The far end of a slide's lead screw needs a journal so that it runs true in its bearing. No torque leaves here, and thrust is taken at the other end, so the pin sees only small sideways forces at 300 rpm.

Datum is the end block's outer face, with depths inward. The bearing has a 10 mm bore, is 8 mm wide and lies from 16 to 24 mm; it floats along the axis with the screw. Its inner ring may be touched up to 12.5 mm across. An M10 × 1 lock nut occupies 1 to 16 mm. The screw is rolled Tr 14 × 3 right-hand bar, cut off at 28 mm. A 23 mm passage surrounds it, and the carriage comes up to 50 mm.

The pin goes on last, from outside, and must come off again when the screw is withdrawn for service. Yearly need: 1,500.

Fitting from outside, over a plain sawn bar, points to a sleeve that screws on. It is 18 mm across, so it passes through the block, and its bore is 13 mm deep with a Tr 14 × 3 thread. The bar bottoms on the floor, which fixes the length. A retaining compound keeps it there, and heating the sleeve to about 250 °C frees it. That spoils the bearing, only 4 mm away, so a new one goes in afterwards. With no torque to pass on, this short thread is enough.

A pin that is round all over gives a tool no grip. The lock nut can drive it home, but on the way off the nut may undo first, as both threads are right-hand. So the pin has a hexagon socket in its outer end, 5 mm across flats and 5 mm deep, which a key reaches through the lock nut's open end. The socket is broached in a 5.1 mm hole, drilled 7 mm deep to leave room for the chips.

The pin is turned from C45, and only the bearing journal is ground, to 10.005 mm for k5. A 15° lead-in starts the bearing, and a 0.7 mm undercut lets it sit flat against a 12.5 mm land that touches the inner ring alone. The M10 × 1 crests are 9.94 mm, so the bearing passes over them. The pin is 40 mm long, from 1 to 41 mm deep, and stays clear of the carriage.

The model, in CadQuery:

```python
"""Idle pin."""

import math
import cadquery as cq

EDGE_BREAK = 0.3  # on machined edges that a hand meets
BEARING_BORE = 10
FLOATING_WIDTH = 8
BEARING_RECESS = 16  # from the end block's outer face to the bearing
INNER_LAND_D = 12.5
THREAD_ALLOWANCE = 0.06  # crests of the fine threads lie this much under size, in class 6g
SCREW_D, LEAD, FLANK_ANGLE = 14, 3, 30
PITCH_D = SCREW_D - LEAD / 2
CREST_CLEARANCE = 0.25
NUT_BORE = SCREW_D - LEAD
NUT_ROOT = SCREW_D + 2 * CREST_CLEARANCE
BACKLASH = 0.1
SLEEVE_D, SLEEVE_FLOOR = 18, 4
IDLE_SLEEVE = 13
RUN_OUT_D, RUN_OUT = NUT_ROOT + 0.1, 1.5 * LEAD  # at the bore's floor
BEARING_JOURNAL_D = BEARING_BORE + 0.005  # ground to k5
JOURNAL_LEAD_D, JOURNAL_LEAD = 9.6, 0.75  # 15 degree lead-in for the bearing
UNDERCUT_D, UNDERCUT = 9.6, 0.7  # lets the wheel run out and the bearing lie flat
LOCK_CREST = BEARING_BORE - THREAD_ALLOWANCE
RELIEF_D, RELIEF_WIDTH = 8.4, 2
RELIEF_END = BEARING_RECESS + 0.5  # under the bearing
THREAD_END = RELIEF_END - RELIEF_WIDTH
PIN_END = 1
SOCKET_FLATS, SOCKET = 5, 5  # hexagon in the outer end, for the key that turns the pin
SOCKET_DRILL_D, SOCKET_DRILL = 5.1, 7  # drilled first, with room for the broach's chips
HUB_BORE = 8
NUT_CHAMFER = 2


def turned(profile):
    """A solid of revolution about z through (diameter, z) points."""
    return (
        cq.Workplane("XZ")
        .polyline([(d / 2, z) for d, z in profile])
        .close()
        .revolve(360, (0, 0, 0), (0, 1, 0))
    )


def groove_width(d, outside=True):
    """Width of the trapezoidal groove at diameter d; the backlash comes off the screw."""
    flare = (d - PITCH_D) * math.tan(math.radians(FLANK_ANGLE / 2))
    return LEAD / 2 + BACKLASH + flare if outside else LEAD / 2 - flare


def thread_turn(root, mouth):
    """One turn of the groove, starting on +x at z = 0."""
    a, b = (groove_width(d, mouth > root) / 2 for d in (root, mouth))
    path = cq.Workplane(obj=cq.Wire.makeHelix(LEAD, LEAD, PITCH_D / 2))
    return (
        cq.Workplane("XZ")
        .polyline([(root / 2, -a), (mouth / 2, -b), (mouth / 2, b), (root / 2, a)])
        .close()
        .sweep(path, isFrenet=True)
    )


def pin_levels(bearing_width, sleeve):
    """Depths of an end pin's shoulder, and of its sleeve's floor and mouth."""
    shoulder = BEARING_RECESS + bearing_width
    return shoulder, shoulder + SLEEVE_FLOOR, shoulder + SLEEVE_FLOOR + sleeve


bearing_width = FLOATING_WIDTH
sleeve = IDLE_SLEEVE

shoulder, floor, mouth = pin_levels(bearing_width, sleeve)
point = SOCKET_DRILL_D / 2 / math.tan(math.radians(59))
socket = [(0, PIN_END + SOCKET_DRILL + point), (SOCKET_DRILL_D, PIN_END + SOCKET_DRILL), (SOCKET_DRILL_D, PIN_END)]
outside = [(HUB_BORE, PIN_END), (LOCK_CREST, PIN_END + (LOCK_CREST - HUB_BORE) / 2), (LOCK_CREST, THREAD_END),
           (RELIEF_D, THREAD_END), (RELIEF_D, RELIEF_END), (JOURNAL_LEAD_D, RELIEF_END), (BEARING_JOURNAL_D, RELIEF_END + JOURNAL_LEAD),
           (BEARING_JOURNAL_D, shoulder - UNDERCUT), (UNDERCUT_D, shoulder - UNDERCUT), (UNDERCUT_D, shoulder), (INNER_LAND_D, shoulder),
           (SLEEVE_D, shoulder + (SLEEVE_D - INNER_LAND_D) / 2), (SLEEVE_D, mouth - EDGE_BREAK), (SLEEVE_D - 2 * EDGE_BREAK, mouth)]
inside = [(NUT_BORE + 2 * NUT_CHAMFER, mouth), (NUT_BORE, mouth - NUT_CHAMFER), (NUT_BORE, floor + RUN_OUT), (RUN_OUT_D, floor + RUN_OUT), (RUN_OUT_D, floor), (0, floor)]
blank = turned(socket + outside + inside)
turn = thread_turn(NUT_ROOT, NUT_BORE - 1)

hexagon = (
    cq.Workplane("XY", origin=(0, 0, PIN_END))
    .polygon(6, SOCKET_FLATS / math.cos(math.radians(30)))
    .extrude(SOCKET)
)
pin = blank.cut(hexagon)
turns = [
    turn.translate((0, 0, k * LEAD)).val()
    for k in range(math.ceil((floor + 1) / LEAD), math.ceil(mouth / LEAD) + 1)
]

result = cq.Workplane(obj=pin.val().cut(*turns).clean())
```
